The raised camera head of a scout robot needs its main housing, 30 a year. The datum is the middle of its crosswise pivot axis; y runs rearward, z up, in millimetres.

Two mast plates stand 164 apart inside, each with a 1 mm friction disc. The head stands 8° nose down between them and tilts 45° each way from there. An M5 screw enters on the axis, and two M4 screws at 12 radius, on a line rising 20° to the rear. A sealed camera, a 30 mm cube with a 22 × 12 lens, looks forward at z = 9 through a window 35 across and 2 thick; its M3 ears are at x = ±27, z = −7. Two 14 mm penlights lie at x = ±54.5, z = 42, in saddles with screws 16 to each side. A 44 × 34 × 13 radio hangs at z = −28 from screws at x = 56, y = 10 and 34; the camera's lead enters it from above at x = 46, y = 22. A rear cover closes the head at y = 46, with screws at x = ±40, z = 16 and x = ±72, z = −8. Rain may enter but must not stay.

The housing joins many directions and hidden bosses in one piece. Thirty a year don't pay for a mould with slides, so I sinter it from PA12, with 2.5 mm walls, 1.5 mm in the panels sunk into the cheeks' fronts.

Its sides are 162 mm apart and fill the space between the friction discs. Behind each, a boss 36 mm wide and 10 mm deep takes threaded inserts for pivot and guide screws, since threads cut in nylon would wear under repeated clamping.

The front is thickened to 5 mm. A 35.4 mm recess, 2 mm deep, seats the window flush, and a 30 mm opening behind it leaves a bonding ledge. Posts beside it carry the camera.

Raised pads with 7 mm radius grooves cradle the penlights. Saddles, radio and rear cover use 2.3 mm pilot holes for tapping screws. Camera and radio are sealed themselves, so the shell only sheds water, and a 3 mm hole at the chin's front drains it while the head looks level or down. Looking up, water would stay with that hole alone: at 10° the rear end of the chin's flat floor, 42.5 mm behind the hole's edge, lies 42.5 × sin 10° = 7.4 mm below it. So two more 3 mm holes go through the floor at x = 0. The one at y = −2 empties the flat; past 21° the slope behind it tips rearward too, and the water leaves at y = 40. Together they drain the shell over the whole 37° that the head looks up.

The part in CadQuery (millimetres):

```python
"""Upper head shell."""

import math
import cadquery as cq

SIDES = (1, -1)
CLEAR = {3: 3.4, 4: 4.5, 5: 5.5, 6: 6.6}  # ISO 273, medium
PILOT_HOLE = 2.3  # for 2.9 tapping screws in nylon


def sin(a):
    return math.sin(math.radians(a))


def cos(a):
    return math.cos(math.radians(a))


RELIEF = 1
SHELL_WALL, WINDOW_T = 2.5, 2
CAMERA_LENS = (22, 12)
TORCH_D = 14
SADDLE_SCREW_X = 16
HEAD_GUIDE_R = 12
UPPER_HALF, UPPER_NOSE_HALF, UPPER_FACE_Y, UPPER_SPLIT_Y, UPPER_BACK_Y, UPPER_BELLY_Z = 81, 34, -61, 46, 62, -28
UPPER_CHIN_Z, UPPER_CHIN_HALF, UPPER_CREASE = -44, 28, 2
UPPER_LENS_Z, UPPER_WINDOW_D, UPPER_FACE_SCREWS = 9, 35, [(-27, -7), (27, -7)]
UPPER_TORCH = (54.5, 5, 42)
UPPER_BACK_SCREWS = [(s * x, z) for s in SIDES for x, z in ((40, 16), (72, -8))]
RADIO_AT = (56, 22)


def along(points, y0, y1):
    """Extrudes a front view (x, z) from y0 to y1."""
    return cq.Workplane("XZ", origin=(0, y0, 0)).polyline(points).close().extrude(y0 - y1)


def rods(plane, origin, points, d, length):
    """Cylinders from points on a plane; a negative length runs against its normal."""
    return cq.Workplane(plane, origin=origin).pushPoints(points).circle(d / 2).extrude(length)


HEAD_SLOTS_AT = 20  # the row of the three screws, from the head's own level


def torch_pads(body, torch, foot_z):
    """Raised seats for the penlights, with pilot holes for their saddles."""
    x, y, z = torch
    foot = cq.Sketch().rect(52, 24).vertices().fillet(11)
    top = cq.Sketch().rect(46, 18).vertices().fillet(8)
    for s in SIDES:
        pad = (
            cq.Workplane("XY", origin=(s * x, y, foot_z))
            .placeSketch(foot, top.moved(cq.Location(cq.Vector(0, 0, z - 1 - foot_z))))
            .loft()
        )
        saddle_screws = [(e * SADDLE_SCREW_X, 0) for e in SIDES]
        body = (
            body.union(pad)
            .cut(rods("XZ", (s * x, y - 20, z), [(0, 0)], TORCH_D, -40))
            .cut(rods("XY", (s * x, y, z - 1), saddle_screws, PILOT_HOLE, -11))
        )
    return body


def upper_body(inset=0):
    """The upper head's shape, or the room in it: a tall nose with a tapering chin, between two creased cheeks."""
    i, back, belly = inset, UPPER_BACK_Y - inset, UPPER_BELLY_Z + inset
    rear = [(back, 24 - i), (back, -8 + i / 2), (UPPER_SPLIT_Y - 4, belly)]
    root = [(-59 + i, -15 + i / 2), (-58.5 - UPPER_CREASE + i, 4), (-58 + i, 24 - i), (-22, 30 - i), *rear, (-30, belly)]
    shoulder = [(-55 + i, -7 + i / 2), (-53.5 - UPPER_CREASE + i, 4), (-52 + i, 14 - i), (-20, 29 - i), *rear, (-26, belly)]
    end = [(-40 + i, -6 + i / 2), (-39.5 - UPPER_CREASE + i, 4), (-39 + i, 13 - i), (-18, 26 - i), (back - 3, 21 - i), (back - 3, -7 + i / 2), (UPPER_SPLIT_Y - 5, belly + 2), (-22, belly + 2)]
    nose = [(UPPER_FACE_Y + i, -16 + i / 2), (UPPER_FACE_Y + i, 30 - i / 2), (UPPER_FACE_Y + 4 + i, 37 - i), (-10, 34 - i), *rear, (0, UPPER_CHIN_Z + i), (-48 + i / 2, UPPER_CHIN_Z + i)]
    half = UPPER_NOSE_HALF - i
    body = cq.Workplane("YZ", origin=(-half, 0, 0)).polyline(nose).close().extrude(2 * half)
    for s in SIDES:
        body = body.cut(along([(s * half, belly - 0.5), (s * (UPPER_CHIN_HALF - i), UPPER_CHIN_Z + i), (s * half, UPPER_CHIN_Z + i)], UPPER_FACE_Y, back))
    for s in SIDES:
        rows = [
            cq.Wire.makePolygon([cq.Vector(s * x, y, z) for y, z in row], close=True)
            for x, row in ((half, root), (75 - i / 2, shoulder), (UPPER_HALF - i, end))
        ]
        body = body.union(cq.Workplane(obj=cq.Solid.makeLoft(rows, True)))
    return body


HEAD_GUIDES = [(e * HEAD_GUIDE_R * cos(HEAD_SLOTS_AT), e * HEAD_GUIDE_R * sin(HEAD_SLOTS_AT)) for e in SIDES]
RADIO_SCREWS = [(RADIO_AT[0], RADIO_AT[1] + e * 12) for e in SIDES]
RADIO_LEAD = (RADIO_AT[0] - 10, RADIO_AT[1])
UPPER_FACE_IN = UPPER_FACE_Y + WINDOW_T + 3
UPPER_DRAINS = [(0, -44), (0, -2), (0, 40)]  # at the floor's lowest points while the head looks down, up, and more than 21 degrees up


def cheek_panels():
    """What is sunk into the cheeks' fronts, inside a frame."""
    right, left = (
        along([(s * x, z) for x, z in ((37, -11), (72, -4), (72, 11), (37, 20))], UPPER_FACE_Y - 2, UPPER_FACE_Y + 14)
        for s in SIDES
    )
    return right.union(left).cut(upper_body(RELIEF))


part = upper_body().cut(upper_body(SHELL_WALL))

face_plate = (
    cq.Workplane("XZ", origin=(0, UPPER_FACE_Y + 1, 8))
    .rect(66, 44)
    .extrude(UPPER_FACE_Y + 1 - UPPER_FACE_IN)
    .edges("|Y")
    .fillet(3)
)
part = part.union(face_plate)
part = part.union(rods("XZ", (0, UPPER_FACE_Y + 1, 0), UPPER_FACE_SCREWS, 9, -(UPPER_FACE_IN - UPPER_FACE_Y + CAMERA_LENS[1])))
for s in SIDES:
    part = part.union(rods("YZ", (s * UPPER_HALF, 0, 0), [(0, 0)], 36, -s * 10))
for x, z in UPPER_BACK_SCREWS:
    rib_at = (x + math.copysign(4, x) * (z < 0), UPPER_SPLIT_Y - 7, z + 4 * (z > 0))
    rib = cq.Workplane("XY", origin=rib_at).box(*((3, 14, 9) if z > 0 else (8, 14, 3)))
    part = part.union(rods("XZ", (0, UPPER_SPLIT_Y, 0), [(x, z)], 9, 14)).union(rib)
part = part.union(rods("XY", (0, 0, UPPER_BELLY_Z), RADIO_SCREWS, 8, 10))
part = part.cut(cheek_panels())

# open the back
part = part.cut(cq.Workplane("XZ", origin=(0, UPPER_SPLIT_Y, 0)).rect(200, 200).extrude(-50))

part = torch_pads(part, UPPER_TORCH, 27)

# window and lens
part = part.cut(rods("XZ", (0, UPPER_FACE_Y - 12, UPPER_LENS_Z), [(0, 0)], UPPER_WINDOW_D + 0.4, -(12 + WINDOW_T)))
part = part.cut(rods("XZ", (0, UPPER_FACE_Y, UPPER_LENS_Z), [(0, 0)], UPPER_WINDOW_D - 5, -8))

# pivot insert and guide inserts
for s in SIDES:
    part = part.cut(rods("YZ", (s * UPPER_HALF, 0, 0), [(0, 0)], 6, -s * 10))
    part = part.cut(rods("YZ", (s * UPPER_HALF, 0, 0), HEAD_GUIDES, 5, -s * 10))

result = (
    part.cut(rods("XZ", (0, UPPER_FACE_Y, 0), UPPER_FACE_SCREWS, CLEAR[3], -20))  # camera screws
    .cut(rods("XZ", (0, UPPER_SPLIT_Y, 0), UPPER_BACK_SCREWS, PILOT_HOLE, 10))  # back screws
    .cut(rods("XY", (0, 0, UPPER_BELLY_Z), RADIO_SCREWS, PILOT_HOLE, 9))  # radio screws
    .cut(rods("XY", (0, 0, UPPER_BELLY_Z), [RADIO_LEAD], 8, 5))  # camera lead
    .cut(rods("XY", (0, 0, UPPER_CHIN_Z), UPPER_DRAINS, 3, 20))  # drains; the floor is higher at the last one
)
```
